The motor of a small servo drives this wheel in the first of four reductions. Heights are from the wheel's underside, in mm.

- Driver: 8 teeth, module 0.3, 20° pressure angle, profile shift +0.55, centres 8.85. It spans −0.8 to 1.4. The ratio must be 6.375:1.
- The wheel is fixed on a steel pinion whose 11 teeth are turned down to 3.44 diameter over the first 1.2 of height. It passes on 30 mN m at stall.
- A fixed deck lies 0.3 below, and the next wheel turns at height 1.5.
- A fixed post leaves a radius of 7.95 free.
- Up to about 4,150 rpm, greased, −15 to 70 °C.
- Quantity: 30,000 a year.

The ratio gives 8 × 6.375 = 51 teeth. At stall the tooth force is only 30 mN m / 7.65 mm = 3.9 N. With a form factor of 0.3, the root sees about 3.9 / (1.2 × 0.3 × 0.3) = 36 MPa. Free-cutting brass is ample, and it turns and hobs quickly.

The driver is shifted out by 0.55 module, so this wheel is shifted in by the same amount and the centres stay at 8.85 mm. Its tips are 0.05 module longer than normal to lengthen contact with the small pinion. It measures 15.6 mm across, which clears the post by 0.15 mm. Each tooth is thinned by 0.015 mm for backlash.

The disc is 1.2 mm thick, which matches the shank and leaves 0.3 mm below the next wheel. The bore is reamed to 3.4 mm. The hard tooth stubs, 0.04 mm larger, bite into the brass like a knurl, so no key is needed.

CAD program (build123d, mm):

```python
"""First wheel."""

import math
from collections import namedtuple
from build123d import *

Gear = namedtuple("Gear", "module teeth shift topping")
long_tips, pressure_angle = -0.05, 20
backlash = 0.015  # off the thickness of each tooth
wheel_1 = Gear(0.3, 51, -0.55, long_tips)


def tip_d(gear):
    return gear.module * (gear.teeth + 2 + 2 * gear.shift - 2 * gear.topping)


edge_break = 0.1
wheel_1_t = 1.2
wheel_1_bore = 3.4


def above(z):
    return Plane.XY.offset(z)


def polar(radius, angle):
    return radius * math.cos(angle), radius * math.sin(angle)


def tooth_gaps(gear, solid=0):
    """The involute gaps between the teeth, with a tooth standing on +X; so many gaps about it are left solid."""
    m, z, x, pressure = gear.module, gear.teeth, gear.shift, math.radians(pressure_angle)
    base, root, rim = m * z / 2 * math.cos(pressure), m * (z / 2 - 1.25 + x), tip_d(gear) / 2 + 0.1 * m
    half_tooth = (math.pi / 2 + 2 * x * math.tan(pressure) - backlash / m) / z

    def flank(radius, side):
        roll = math.acos(min(base / radius, 1))
        return polar(radius, side * (math.pi / z - half_tooth - math.tan(pressure) + pressure + math.tan(roll) - roll))

    foot = root + 0.2 * m  # where the rounded root meets the flank
    start = max(base, foot)
    with BuildSketch() as gap:
        with BuildLine():
            for side in (-1, 1):
                ThreePointArc(flank(start, side), flank((start + rim) / 2, side), flank(rim, side))
                if start > foot:
                    Line(flank(foot, side), flank(start, side))
            ThreePointArc(flank(foot, -1), (root, 0), flank(foot, 1))
            Polyline(flank(rim, -1), (rim + m, 0), flank(rim, 1))
        make_face()
    with BuildSketch() as gaps:
        with PolarLocations(0, z - solid, (solid + 1) * 180 / z, (z - solid) * 360 / z):
            add(gap.sketch)
    return gaps.sketch


def disc_outline(gear, bore, length):
    r, b, c = tip_d(gear) / 2, bore / 2, edge_break
    return [(b, c), (b + c, 0), (r - c, 0), (r, c), (r, length - c), (r - c, length), (b + c, length), (b, length - c)]


wheel_1_outline = disc_outline(wheel_1, wheel_1_bore, wheel_1_t)
outline = wheel_1_outline
gear = wheel_1
z0 = 0
z1 = wheel_1_t
solid = 0

with BuildPart() as piece:
    with BuildSketch(Plane.XZ):
        Polygon(*outline, align=None)
    revolve(axis=Axis.Z)
    with BuildSketch(above(z0)):
        add(tooth_gaps(gear, solid))
    extrude(amount=z1 - z0, mode=Mode.SUBTRACT)

result = piece.part
```
